A flat diesel tank in a fast boat needs its fuel kept from surging and its thin sides kept from bulging.

- Inside, the tank is 652 mm wide, 236 mm high and 992 mm long. The upper edges are rounded to 8 mm.
- Top and sides are one bent 4 mm aluminium sheet. The floor is a 6 mm plate that goes on after these parts; from then on there is no room to weld in the middle of the tank.
- Three of these parts stand across the tank, at most 270 mm apart.
- The tank is tested at 20 kPa, so each part holds about 3.5 kN between top and floor.
- Fuel must reach a pick-up that ends 12 mm above the floor in one bay, and air must reach the vent in the same bay.
- 90 a year.

Besides slowing the fuel, this plate ties the tank together. Without it the 4 mm top would span 652 mm, and 20 kPa would bend it to 0.5 × 0.02 × (652/4)² = 266 MPa, beyond the yield of 5052-H32. With ties every 270 mm it sees 46 MPa.

It is laser-cut from 4 mm 5052-H32 to the tank's inner outline, and welded to top and sides while the floor is still off. The floor can only be joined from outside, so two tabs, 100 mm wide and centred 110 mm each side of the middle, reach 6 mm down. They pass through slots in the floor, end flush with its underside and are welded tight there.

Three half-round openings of 35 mm radius along the bottom let the fuel through right down to the floor. One of 30 mm radius at the top middle passes air. All four stay clear of the tabs.

The model, in build123d:

```python
"""Tank baffle. It is welded into the open shell; its tabs reach through the base and are welded tight from outside."""

from build123d import *

THIN = 4
SHELL = 6
BEND_R = 8
UNIT_PITCH = 60
TANK_W = 660
TANK_H = 240
BAFFLE_TAB = 100
BAFFLE_TAB_X = 110


def pair(x, y, pitch=UNIT_PITCH):
    return [(x - pitch / 2, y), (x + pitch / 2, y)]


def holes(points, d):
    """Round holes in the sketch at hand."""
    with Locations(*points):
        Circle(d / 2, mode=Mode.SUBTRACT)


def arch(w, h, inset=0):
    """An upright outline w by h with the two upper corners of a bent cover."""
    with BuildSketch() as outline:
        Rectangle(w - 2 * inset, h - inset, align=(Align.CENTER, Align.MIN))
        fillet(outline.vertices().group_by(Axis.Y)[-1], BEND_R + THIN - inset)
    return outline.sketch


with BuildPart() as baffle:
    with BuildSketch():
        add(arch(TANK_W, TANK_H, THIN))
        with Locations(*pair(0, 0, 2 * BAFFLE_TAB_X)):
            Rectangle(BAFFLE_TAB, 2 * SHELL)
        holes([(x, 0) for x in (-220, 0, 220)], 70)
        holes([(0, TANK_H - THIN)], 60)
    extrude(amount=THIN)

result = baffle.part
```
